This is the guests' side of a delivery robot: the cover in front of its column, with a screen and a speaker in it. 2,000 a year, visible, wiped daily, IP43.

Datum: floor, centre line, and distance ahead of the drive axle.
- Screen: glass 194 x 344 mm, centred 844 mm up, its face 255 mm ahead; behind it a 201 x 353 mm frame starts at 250 mm. Crossbars behind the screen carry it, not the cover.
- Speaker: 66 mm, centred 608 mm up, ears 42 mm either side, 238 mm ahead.
- Steel crossbars and the head's bracket, 227 mm ahead, with 4.5 mm holes 86 mm either side at 458, 640 and 1,042 mm up; screws come from behind.
- Brackets on the deck, with 4.5 mm holes, 214 mm ahead, 196 mm either side, 306 mm up.
- The rear cover meets it 230 mm ahead and is 259 mm wide there. At the foot it must run into a band round the base, from 277 to 324 mm up, which ends 165 mm ahead and narrows there from 457 mm at the bottom to 454 mm at the top. The band's upper edge is rounded by 4 mm. Below band and foot, the roof of the lidar's slot ends 276 mm up.
- The neck cover starts 1,050.5 mm up at the seam and 1,051.1 mm up at the face.

A large visible shell with many fixing points, at 2,000 a year, suits injection moulding: ABS, 3 mm walls, painted. It is drawn off forward, so the sides are bevelled from 240 mm at the face to 260 mm at the seam.

The upper edge leans by 1° too, alongside the neck's: it rises from 1,050.0 mm up at the seam to 1,050.6 mm at the face, formed by the mould's rear half. That leaves 0.5 mm throughout. If it fell toward the face instead, to come off forward like the sides, the gap would grow by 1.2 mm. Even from 0.1 mm at the seam it would reach 1.3 mm at the face, and IP43 must keep out a 1 mm wire.

At the foot the sides flare with an 85 mm radius into the band, and two ears carry the band's line round to its end. This avoids a seam across the front. A sharp upper edge on upright ears would stand 2.4 mm proud of the band's rounded one where they meet. So the ears' ends have the band's lean, and their upper edge has its 4 mm round, to within 0.4 mm. The lean runs out round the corners to the upright front, and the round over some 50 mm toward the flare. Inside, the ears stay upright, so their wall thins to about 2 mm at the top.

The face has a long recess, about 200 mm wide. Within it a low plinth rises 4 mm to the level of the glass, so the screen lies flush; its opening leaves 0.5 mm all round. Behind the 3 mm wall, 2 mm remain before the screen's frame for a squeezed gasket against water.

Sound passes 37 holes of 3 mm, spread over 60 mm. Small holes are easily backed with a mesh.

Four bosses reach the crossbars, two the head's bracket and two the deck brackets, all for 4.2 mm tapping screws from behind, so no screw shows. Two smaller ones hold the speaker. All are cored down into the wall, against sink marks. The eight for 4.2 mm screws have walls of 2.6 mm at the root, where handbooks advise about 60% of the cover's wall, or 1.8 mm, so coring to the wall's level isn't enough. Their cores go 1 mm into the wall, and a groove as deep runs round each root, on the inside. Behind the recess, the largest ball that fits into the root then measures 2.9 mm, less than the wall's 3 mm; with neither it would be 3.6 mm. At the foot, where the wall slants, it is still about 3.3 mm, so marks may show there.

The lowest and highest screws lie 736 mm apart. Moulding scatter of 0.1% and 20 K of warmth change that by about 1.6 mm against the metal behind, but the 4.5 mm holes leave a 4.2 mm screw only 0.15 mm either way. So the designer of these crossbars and brackets is asked to turn all the cover's holes into slots of 4.5 x 8 mm that point at the middle between the top pair; the screen's own crossbars keep round holes. The level slots of that pair hold the cover's height, so the gap under the neck stays at 0.5 mm; the 1.9 mm either way in the others covers the 1.7 mm at the farthest pair.

The foot's lower edge leaves room for this. It moves by up to 1.7 mm, which would close a seam of 0.5 mm, so it stands 2 mm above the slot's roof at the ears' ends, 1 mm higher than the band's edge. As it leans by 1°, it stands 3.8 mm above the roof in front. A 1 mm wire passes under it, so the designer of the slot's roof is asked for an upstand on the rim, 1.5 mm thick and 8 mm high, 1 mm behind the cover's wall. Without it this gap fails IP43. At the extremes the ears' upper edge still stands 1.6 mm above or below the band's.

The model, in CadQuery:

```python
"""Column front."""

from math import cos, degrees, hypot, radians, sin, sqrt, tan
import cadquery as cq

SIDES = (-1, 1)
WALL = 3
BIG_BOSS, SMALL_BOSS = (7.6, 3.3), (5.8, 2.3)  # outside and pilot, for 4.2 and 2.9 tapping screws
CORNER_R = WALL / 2
ROOT_R = 0.5
GROOVE = (11, 1)  # round the roots of the big bosses: outside and depth
BASE = dict(half=244, widest=-65, length=280, bows=(1300, 1300, 900), corners=(100, 125))
SURROUND = ((277, 11.5), (324, 13))
SURROUND_SEAM_Y = -165
COLUMN_INSET, COLUMN_HALF, FLARE_R, FLARE_Z = 12, 120, 85, 398
COLUMN_EDGE_Y, COLUMN_SEAM_Y, COLUMN_BACK_Y, BEVEL = -262, -230, -189, 10
COLUMN_TOP = 1050  # at the seam
COLUMN_FOOT = 278  # at the ears' ends; leaves room for shrinkage and warmth above the slot's roof
RECESS_HALF, RECESS_Y, RECESS_Z, RAMP_Z, RECESS_R = 102, -251, 360, 404, 26
SCREEN_W, SCREEN_H, SCREEN_Z, SCREEN_Y = 194, 344, 844, -255
GASKET_WINDOW = (SCREEN_W + 1, SCREEN_H + 1, 1.5)
PLINTH_FLAT, PLINTH_RAMP = 5, 15
SPEAKER_Z, GRILLE_PITCH, GRILLE_HOLE_D = 608, 9.5, 3
HEAD_Z = 1205.5
DECK_Z = 182
DECK_T = 3
DECK_TOP = DECK_Z + DECK_T
SPACER_L = 100
UPPER_T = 4
UPPER_Z = DECK_TOP + SPACER_L
UPPER_TOP = UPPER_Z + UPPER_T
BRACKET_T = 3
FACE_BOSS_X = 196
FACE_BOSS_Y = -214
FACE_BOSS_Z = 202
FOOT_BOSS_Z = FACE_BOSS_Z + UPPER_TOP - DECK_TOP
UPRIGHT_D = 30
SLIDER_ROOM = 2
FRONT_FACE_Y = COLUMN_BACK_Y - WALL - SLIDER_ROOM
BAR_BACK_Y = FRONT_FACE_Y - UPRIGHT_D
BAR_FRONT_Y = BAR_BACK_Y - BRACKET_T
CROSSBAR_X = 86
CROSSBAR_ROW = 8
CROSSBARS = (450, 632, 732, 942)
COLUMN_BOSS_Z = 1042
COLUMN_BOSSES = [(x * CROSSBAR_X, z) for x in SIDES for z in (CROSSBARS[0] + CROSSBAR_ROW, CROSSBARS[1] + CROSSBAR_ROW, COLUMN_BOSS_Z)]
SPEAKER_EAR_X = 42
SPEAKER_Y = -238
FRONT = (0, -1, 0)


def slope(angle):
    return tan(radians(angle))


def across(y, z=0):
    """The upright plane at y, with x to the right and z up; its normal points to the front."""
    return cq.Workplane("XZ", origin=(0, y, z))


def outline(inset, z, y=0):
    """Four bowed sides and four round corners, all tangent."""
    side_r = BASE["bows"][1]
    side = cq.Vector(BASE["half"] - side_r, BASE["widest"])
    runs = []
    for way, bow, r in zip(SIDES, BASE["bows"][::2], BASE["corners"]):
        end = cq.Vector(0, way * (BASE["length"] - bow))
        span, u = (end - side).Length, (end - side).normalized()
        a = ((side_r - r) ** 2 - (bow - r) ** 2 + span ** 2) / (2 * span)
        centre = side + u * a + cq.Vector(-u.y, u.x) * (way * sqrt((side_r - r) ** 2 - a * a))
        to_end, to_side = (centre - end).normalized(), (centre - side).normalized()
        runs.append([cq.Vector(0, way * (BASE["length"] - inset)), *(centre + d.normalized() * (r - inset) for d in (to_end, to_end + to_side, to_side))])
    right = [*runs[0][1:], cq.Vector(BASE["half"] - inset, BASE["widest"]), *runs[1][:0:-1]]
    ring = [*right, runs[1][0], *(cq.Vector(-p.x, p.y) for p in right[::-1]), runs[0][0], right[0]]
    profile = cq.Workplane("XY", origin=(0, y, z)).moveTo(ring[0].x, ring[0].y)
    for k in range(1, 16, 2):
        profile = profile.threePointArc(ring[k], ring[k + 1])
    return profile.close()


def prism(inset, z0, z1):
    return outline(inset, z0).extrude(z1 - z0)


def inset_at(rows, z):
    (z0, a), (z1, b) = rows[:2]
    return a + (b - a) * (z - z0) / (z1 - z0)


def hull(sections):
    """A ruled body through closed sections."""
    return cq.Workplane(obj=cq.Solid.makeLoft([section.val() for section in sections], True))


def side_cut(points, half=300):
    """A side view of (y, z) points, drawn out to both sides."""
    return cq.Workplane("YZ").polyline(points).close().extrude(half, both=True)


def block(x0, x1, y0, y1, z0, z1):
    return cq.Workplane("XY", origin=(x0, y0, z0)).box(x1 - x0, y1 - y0, z1 - z0, centered=False)


def cone(at, d, length, draft):
    """A pin of diameter d at its start that narrows by the draft toward the front."""
    return cq.Workplane(obj=cq.Solid.makeCone(d / 2, d / 2 - length * slope(draft), length, cq.Vector(*at), cq.Vector(*FRONT)))


def on_circle(x, z, r, *angles):
    return [(x + r * cos(radians(a)), z + r * sin(radians(a))) for a in angles]


def blended(body, r, where, hollow=False):
    """The body with a fillet on each sharp outside edge, or each hollow corner, whose middle lies where given."""
    solid = body.solids().val()

    def is_sharp(edge):
        p = edge.positionAt(0.5)
        faces = edge.ancestors(solid, "Face").Faces()
        if len(faces) != 2 or not where(p):
            return False
        a, b = (face.normalAt(p) for face in faces)
        return degrees(a.getAngle(b)) > 18 and solid.isInside(p + (a - b).normalized() * 0.1) == hollow

    return cq.Workplane(obj=solid).edges().filter(is_sharp).fillet(r)


def flare(y, grow, top=1300):
    """The column's front view with its flared foot."""
    foot, r = COLUMN_HALF + FLARE_R, FLARE_R - grow
    half = COLUMN_HALF + grow
    return (
        across(y)
        .moveTo(-270, 250)
        .lineTo(270, 250)
        .lineTo(270, FLARE_Z - r)
        .lineTo(foot, FLARE_Z - r)
        .threePointArc(*on_circle(foot, FLARE_Z, r, 225, 180))
        .lineTo(half, top)
        .lineTo(-half, top)
        .lineTo(-half, FLARE_Z)
        .threePointArc(*on_circle(-foot, FLARE_Z, r, -45, -90))
        .lineTo(-270, FLARE_Z - r)
        .close()
    )


def bevelled(wall):
    rate = BEVEL / (COLUMN_SEAM_Y - COLUMN_EDGE_Y)
    less = wall * hypot(1, rate)
    return hull([flare(COLUMN_EDGE_Y - 16, -16 * rate - less), flare(COLUMN_SEAM_Y, BEVEL - less), flare(SURROUND_SEAM_Y + 2, BEVEL + 1.2 - less)])


def rising_slab(z0, z1, y_back, y_far):
    """A slab between two heights at y_back whose top and bottom both rise toward y_far, the top alongside the neck's edge."""
    rise = (y_back - y_far) * slope(1)
    return side_cut([(y_back, z0), (y_back, z1), (y_far, z1 + rise), (y_far, z0 + rise)])


def column_outside():
    """Upright in front; round the corners it takes on the lean of the surround's sides, for the ears' ends."""
    rows = [(z, inset_at(SURROUND, min(z, 350))) for z in (260, 350, 1100)]
    return hull([outline(inset, z, COLUMN_INSET - inset) for z, inset in rows])


def ear_round():
    """What the round of the surround's upper edge takes off the ears; set forward, it runs out along them toward the flare."""
    z = SURROUND[1][0]
    surround = hull([outline(inset, height) for height, inset in SURROUND]).faces(">Z").edges().fillet(4)
    return block(-300, 300, COLUMN_SEAM_Y + 5, SURROUND_SEAM_Y + 5, z - 10, z + 10).cut(surround.translate((0, -4, 0.2)))


def recess(wall=0):
    """The long hollow in the column's face; it leaves the screen's plinth standing."""
    y, half = RECESS_Y + wall, SCREEN_H / 2 + PLINTH_FLAT
    ramp = PLINTH_RAMP * (1 + 1 / (RECESS_Y - SCREEN_Y))
    plinth = (
        across(y + 1, SCREEN_Z)
        .sketch()
        .rect(2 * RECESS_HALF + 8, 2 * (half + PLINTH_RAMP) - 2)
        .vertices()
        .fillet(RECESS_R)
        .finalize()
        .extrude(8, taper=20)
        .intersect(side_cut([(y + 1, SCREEN_Z - half - ramp), (y + 1, SCREEN_Z + half + ramp), (SCREEN_Y + wall, SCREEN_Z + half), (SCREEN_Y + wall, SCREEN_Z - half)]))
    )
    hollow = (
        cq.Workplane("ZX", origin=(0, -270, RECESS_Z - wall + 900 / 2))
        .sketch()
        .rect(900, 2 * (RECESS_HALF + wall))
        .vertices()
        .fillet(RECESS_R + wall)
        .finalize()
        .extrude(26, taper=4)
        .intersect(side_cut([(-275, 300), (-275, 1300), (y, 1300), (y, RAMP_Z - wall * 0.2), (y - 20, RECESS_Z - 16 - wall * 0.2)]))
        .cut(plinth)
    )
    return blended(hollow, ROOT_R, lambda p: p.y > -269 and p.z < HEAD_Z, hollow=bool(wall))


def column_body(wall=0):
    past, y = 4 * bool(wall), SURROUND_SEAM_Y + bool(wall)
    body = prism(COLUMN_INSET + wall, 260, 1100) if wall else column_outside()
    return (
        body.intersect(bevelled(wall))
        .intersect(rising_slab(COLUMN_FOOT - past, COLUMN_TOP - (y - COLUMN_SEAM_Y) * slope(1) + past, y, -290))
        .cut(recess(wall))
    )


def bosses(part, tips, size=BIG_BOSS):
    """Screw bosses from their tips to the recess's wall, each cored down into it; big ones are cored deeper and get a groove round the root, against sink marks."""
    for x, y, z in tips:
        length, depth = y - (RECESS_Y + WALL), 0.3
        if size == BIG_BOSS:
            depth = GROOVE[1]
            part = part.cut(cone((x, y - length + 1, z), GROOVE[0], 1 + depth, 0.6))
        part = part.union(cone((x, y, z), size[0], length + 1.6, -0.7))
        part = part.cut(cone((x, y, z), size[1], length + depth, 0.6))
    return part


def upright(points, y):
    return [(x, y, z) for x, z in points]


def column_room():
    return blended(column_body(WALL), CORNER_R, lambda p: UPPER_TOP < p.z < COLUMN_BOSS_Z and p.y < SURROUND_SEAM_Y and (abs(p.x) > RECESS_HALF + 2 or p.z < RAMP_Z))


def column_opening():
    """Behind its seam the column's front keeps only the two ears of the surround."""
    return prism(COLUMN_INSET + 10, 200, 1200).intersect(block(-300, 300, COLUMN_SEAM_Y, 0, 100, 1300))


def make_column_front():
    part = column_body().cut(column_room()).cut(column_opening()).cut(ear_round())

    width, height, corner_r = GASKET_WINDOW
    window = across(RECESS_Y + 5, SCREEN_Z).sketch().rect(width, height).vertices().fillet(corner_r).finalize().extrude(12)
    grille = across(RECESS_Y + 5, SPEAKER_Z).circle(GRILLE_HOLE_D / 2)
    for ring in (1, 2, 3):
        grille = grille.polarArray(ring * GRILLE_PITCH, 0, 360, 6 * ring).circle(GRILLE_HOLE_D / 2)
    part = part.cut(window).cut(grille.extrude(12))

    part = bosses(part, upright(COLUMN_BOSSES, BAR_FRONT_Y))
    for tip in [(x * FACE_BOSS_X, FACE_BOSS_Y, FOOT_BOSS_Z) for x in SIDES]:  # the flared foot is screwed to the upper deck
        inside = prism(COLUMN_INSET + WALL - GROOVE[1], UPPER_TOP, FLARE_Z)  # as deep as groove and core go into the slanting wall
        part = part.cut(cone(tip, GROOVE[0], 30, 0.6).intersect(inside))
        part = part.union(cone(tip, BIG_BOSS[0], 30, -0.7).intersect(prism(COLUMN_INSET + WALL / 2, UPPER_TOP, FLARE_Z)))
        part = part.cut(cone(tip, BIG_BOSS[1], 30, 0.6).intersect(inside))
    return bosses(part, [(x * SPEAKER_EAR_X, SPEAKER_Y, SPEAKER_Z) for x in SIDES], SMALL_BOSS)


result = make_column_front()
```
